At one end of a toy typewriter's roller, people need something to turn and push with their fingers, and it must also stop the roller's sliding against the typewriter's side wall. The roller is a tube 8 mm across with a 0.3 mm wall, running in an 8.3 mm hole. Measured from the tube's end, the stopping face must lie 2.7 mm back toward the wall. Three tabs stand out from the end at 60°, 180° and 300°, each 2.2 mm wide, 0.3 mm thick and 2.6 mm long, and can be folded inward. Expect pushes and pulls of 10 N in dry rooms. The yearly need is 50,000.

The piece has to grip, cover the hole and stop on the wall. A shallow cup of 0.3 mm steel does all three, and costs one small blank; a solid knob would need far more metal.

The cup is 15.5 mm across, nearly twice the hole, so its open rim lands safely on the wall. It is 4.2 mm high, enough for two fingertips. The top edge is rounded, as drawing needs and fingers like.

The middle of the floor is sunk 1.2 mm over a circle of 9.6 mm. This puts its inner face 2.7 mm from the rim, where the tube's end seats. It also hides the fastening: the folded tabs are 0.3 mm thick and lie well below the knob's top.

Three slots of 2.6 × 0.8 mm, on a radius of 3.85 mm, take the tabs with 0.2 mm to spare at each end, and pass on the turning. Black paint follows piercing, so the cut edges are covered too. Paint doesn't blunt them, though: left square, the rim would be a sharp edge of 0.3 mm steel, and fingers can get behind it when the roller has slid out, by up to 12 mm. So before painting, the cups are tumbled until every burr is gone and the rim's two corners are rounded to about 0.1 mm. That leaves a flat 0.1 mm wide between them to stop on the wall, and the rim stays 2.7 mm from the seat.

The part in CadQuery (millimetres):

```python
"""Right knob. z = 0 is the open rim that stops on the wall; the tube's end seats at z = 2.7."""

import cadquery as cq

T = 0.3
PLATEN_D = 8
KNOB_D, KNOB_H, KNOB_DISH, DISH_D = 15.5, 4.2, 1.2, 9.6
RIM_R = 0.1  # corners of the open rim, tumbled before painting: fingers get behind it

KNOB_SEAT = KNOB_H - KNOB_DISH - T


def knob_form(i):
    """The knob's solid form, its outside moved inward by i."""
    dish, top, side = KNOB_H - KNOB_DISH - i, KNOB_H - i, KNOB_D / 2 - i
    # the dish's wall rises 4 in 3, so its corners move outward by i / 2
    foot, brow = DISH_D / 2 + i / 2, DISH_D / 2 + 0.9 + i / 2
    profile = cq.Sketch().polygon(
        [(0, -i), (0, dish), (foot, dish), (brow, top), (side, top), (side, -i), (0, -i)]
    )
    for r, z, rounding in [(foot, dish, 0.5 + i), (brow, top, 1 - i), (side, top, 1.4 - i)]:
        profile = (
            profile.reset()
            .vertices(cq.selectors.NearestToPointSelector((r, z, 0)))
            .fillet(rounding)
        )
    return cq.Workplane("XZ").placeSketch(profile.reset()).revolve(360, (0, 0, 0), (0, 1, 0))


knob_cup = knob_form(0).cut(knob_form(T)).edges("<Z").fillet(RIM_R)

# slots for the platen's tabs
slots = (
    cq.Workplane("XY")
    .workplane(offset=KNOB_SEAT + T)
    .polarArray((PLATEN_D - T) / 2, 60, 360, 3)
    .rect(0.8, 2.6)
    .extrude(1.5, both=True)
)

result = knob_cup.cut(slots)
```
